The sweeper's plastic bumper slides back when it touches something. We need a piece that ends this travel at 10 mm, before the switches behind the bumper are crushed.

Datum: the front face of the steel bumper beam, which is vertical. The inside of the bumper's ABS skin lies 36 mm ahead of it at rest, flat and parallel. Sideways there is room from 139 mm to 155 mm off the machine's centre line, between the head of a guide pillar and the beam's end. The beam's flat front reaches from about 172 to 285 mm above the road, the skin's flat inside from 194 to 296 mm.

Worst load: the machine pushes against a wall with its full 1,100 N, all on one stop. Outdoors, wet and gritty. Two per machine, 200 a year.

The length follows from the gap: 36 − 10 = 26 mm from the beam to the stop's tip. A flat plate on edge does this with one laser cut and no bend, and mild steel welds straight to the beam.

It is 6.35 mm thick, which fits the 16 mm wide space and leaves access for a weld. Its 72 mm height lies along the flat skin.

The skin is the weak partner. The straight part of the tip is 72 − 2 × 8 = 56 mm long, so 1,100 N presses on 56 × 6.35 = 356 mm², about 3 MPa, which ABS bears easily. The two front corners are rounded to 8 mm so that no point digs into the plastic if the bumper arrives askew.

CAD program (build123d, mm):

```python
"""Bumper stop, drawn lying flat: y = 0 is the beam's front face and y runs forward; x runs up the beam from the stop's middle, z across the machine."""

from build123d import *

WALL = 5  # formed ABS
BUMPER_TRAVEL = 10  # how far the bumper slides back


def outline(points, radius=0):
    """A polygon; a point may carry its own corner radius."""
    flat = [p[:2] for p in points]
    if sum(a[0] * b[1] - a[1] * b[0] for a, b in zip(flat, flat[1:] + flat[:1])) < 0:
        flat.reverse()
    with BuildSketch() as sketch:
        Polygon(*flat, align=None)
        for p in points:
            if r := p[2] if len(p) > 2 else radius:
                fillet(sketch.vertices().sort_by_distance((p[0], p[1], 0))[0], r)
    return sketch.sketch


STANDOFF = 41  # from the outside of a panel to the frame
THICK = 6.35


def flat(shape, thickness, holes=(), openings=()):
    """A piece cut from sheet; holes are (x, y, diameter)."""
    with BuildPart() as piece:
        with BuildSketch():
            add(shape)
            for opening in openings:
                add(opening, mode=Mode.SUBTRACT)
            for x, y, d in holes:
                with Locations((x, y)):
                    Circle(d / 2, mode=Mode.SUBTRACT)
        extrude(amount=thickness, dir=(0, 0, 1))
    return piece.part


def mirrored(half):
    """A symmetric outline from its right half."""
    return outline([*half, *((-p[0], *p[1:]) for p in reversed(half))])


reach = STANDOFF - WALL - BUMPER_TRAVEL

result = flat(mirrored([(36, 0), (36, reach, 8)]), THICK)
```
